Where the return run of a conveyor belt meets the tail pulley, fingers could be drawn in. Please design a guard for this place, inside the belt's loop. Positions are from the pulley's axis.

- The pulley is 126 mm in diameter and 457 mm long; its radius falls by 1 mm toward the ends. The 406 mm belt arrives level from the bed side, its inner face 63 mm below the axis.
- Openings to pulley and belt: 6.35 mm at most, wherever the pulley stands. It moves 40 mm outward and 55 mm inward.
- Two steel end plates travel with the pulley and hold the guard, which is welded to them. They are 471.8 mm apart, with flat faces 78 to 97 mm toward the bed, from 7 mm above the axis to 52 mm below.
- With the pulley fully in, the guard lies under a roller whose underside is 14.7 mm above the axis.
- Indoor use, 300 a year.

The guard rides on the end plates, so its gaps stay the same over the whole 95 mm of travel. A guard fixed to the frame would open up as the pulley moved out.

It is a channel of 1.52 mm S235 sheet, laser-cut and bent, 471.8 mm long to fit between the plates. It is welded to them at both ends, then powder coated with them. Its web stands 90 mm from the axis, with both legs toward the pulley:

- The upper leg, 23.5 mm, lies level with the axis and ends 3.5 mm from the pulley, or 4.5 mm at the crowned ends.
- The lower leg, 57.4 mm, runs 3.5 mm above the belt into the wedge, until its upper edge is 3.5 mm from the pulley.

The top is only 0.8 mm above the axis, so it passes 13.9 mm under the roller. The two bends stiffen the thin sheet across the belt's width. The guard weighs about 0.8 kg.

The part in CadQuery (millimetres):

```python
"""Nip guard. A channel inside the belt's loop that fills the tail pulley's nip. Drawn flanges up: x runs down from the level of the pulley's axis, and z runs toward the pulley from the web's outer face, 90 mm from the axis."""

import math
import cadquery as cq

GA16 = 1.52
GA10 = 3.42
NIP_GAP = 3.5  # from the guard to the belt, and to the pulley
HALF = 241.3  # 19 in between frames
TAIL_D = 126
NIP_WEB, NIP_FOOT = 90, NIP_GAP - TAIL_D / 2  # the tail pulley's nip guard, from the pulley's axis
CARRIER_PLAY = 2
NIP_LENGTH = 2 * (HALF - CARRIER_PLAY - GA10)

top, foot, y, r = -GA16 / 2, -NIP_FOOT, NIP_LENGTH / 2, TAIL_D / 2 + NIP_GAP
top_reach = NIP_WEB - r
foot_reach = NIP_WEB - math.sqrt(r**2 - (foot - GA16) ** 2)

guard = (
    cq.Workplane("XZ")
    .moveTo(top, top_reach)
    .lineTo(top, 2 * GA16)
    .tangentArcPoint((top + 2 * GA16, 0), relative=False)
    .lineTo(foot - 2 * GA16, 0)
    .tangentArcPoint((foot, 2 * GA16), relative=False)
    .lineTo(foot, foot_reach)
    .lineTo(foot - GA16, foot_reach)
    .lineTo(foot - GA16, 2 * GA16)
    .tangentArcPoint((foot - 2 * GA16, GA16), relative=False)
    .lineTo(top + 2 * GA16, GA16)
    .tangentArcPoint((top + GA16, 2 * GA16), relative=False)
    .lineTo(top + GA16, top_reach)
    .close()
    .extrude(y, both=True)
)

result = guard
```
